A vacuum pump's hose has to be connected to a clear polycarbonate lid, 15 mm thick. Measure from the lid's top face.
- The lid has an Rc1/8 taper port, tapped 11.2 mm deep, with its gauge plane 1.2 mm below the face. It is sealed with tape and tightened one turn past hand tight. Nothing may press on the lid's surface.
- The hose has a nut for a 1/4 SAE J513 45 degree flare, 7/16-20 UNF, done up by hand. A user with a spanner must be able to hold the fitting still.
- The pump draws 120 litres of air a minute, starting from atmospheric pressure.
- The shop needs 600 a year.

I turn this from brass hexagon bar, 11.112 mm across flats. That is the smallest size that holds the 11.1 mm flare thread, and it leaves a 5 mm long hexagon for the spanner.

The lower end is an R1/8 taper, 9.5 mm long. It goes in by 1.2 mm to the gauge plane, 4.8 mm of hand-tight length and one 0.9 mm pitch: 6.9 mm in all. The hexagon therefore stops 2.6 mm above the plastic, and the thread's run-out stays outside the port.

The upper end follows the flare standard: a relief under the thread, a plain nose of 8.7 mm and a 45 degree cone on which the hose seals.

A 4.8 mm bore runs right through. Its 0.18 cm² can pass about 3.6 litres a second at the start, at some 20 litres a second per cm², and the pump takes 2.

The part in CadQuery (millimetres):

```python
"""Pump adapter, flare end up. z = 0 is the hexagon's lower face, 2.6 mm above the lid's top face."""

from math import radians, tan
import cadquery as cq

R18 = (9.728, 0.907)
TAPER = 16
UNF716 = (11.1, 1.27)  # 7/16-20 UNF
RELIEF = 2.15  # groove between a thread and its shoulder
PUMP_AF, PUMP_HEX_H = 11.112, 5
PUMP_STUD_L, PUMP_HAND_TIGHT = 9.5, 4.8  # the thread's run-out stays above the port
FLARE_L, FLARE_NOSE_D, FLARE_NOSE_L, FLARE_TIP_D, FLARE_BORE = 12.7, 8.7, 3, 5.6, 4.8  # SAE J513 1/4 male, 45 degrees, for a hose's knurled hand nut


def lead_in(thread):
    """Size of a thread's chamfer and depth of its relief: to just below the root."""
    return round(0.7 * thread[1], 1)


def taper_stud(thread, length, hand_tight, shoulder=0):
    """Outline (radius, z) of a male taper thread that points down, from its tip to its shoulder; it has its nominal size at hand_tight from the tip."""
    r, c, tip = (thread[0] - hand_tight / TAPER) / 2, lead_in(thread), shoulder - length
    return [(r - c, tip), (r + c / TAPER / 2, tip + c), (r + length / TAPER / 2, shoulder)]


def hexagon(flats, low, high):
    """Outline that turns a hexagon's corners off at 30 degrees."""
    face, corner = 0.49 * flats, 0.58 * flats
    drop = (corner - face) * tan(radians(30))
    return [(face, low), (corner, low + drop), (corner, high - drop), (face, high)]


def flare(shoulder):
    """Outline of the pump port, from its shoulder to its tip."""
    r, c, nose, tip = UNF716[0] / 2, lead_in(UNF716), FLARE_NOSE_D / 2, shoulder + FLARE_L
    return [(r - c, shoulder), (r - c, shoulder + RELIEF), (r, shoulder + RELIEF), (r, tip - FLARE_NOSE_L - (r - nose)),
            (nose, tip - FLARE_NOSE_L), (nose, tip - (nose - FLARE_TIP_D / 2)), (FLARE_TIP_D / 2, tip)]


PUMP_STUD = taper_stud(R18, PUMP_STUD_L, PUMP_HAND_TIGHT)
outline = PUMP_STUD + hexagon(PUMP_AF, 0, PUMP_HEX_H) + flare(PUMP_HEX_H)
flats = PUMP_AF
bore = FLARE_BORE

bar = (
    cq.Workplane("XZ")
    .polyline([(bore / 2, outline[0][1]), *outline, (bore / 2, outline[-1][1])])
    .close()
    .revolve(360, (0, 0), (0, 1))
)
hex_bar = (
    cq.Workplane("XY")
    .polygon(6, flats, circumscribed=True)
    .extrude(outline[-1][1] - outline[0][1], both=True)
    .rotate((0, 0, 0), (0, 0, 1), 30)
)

result = bar.intersect(hex_bar)
```
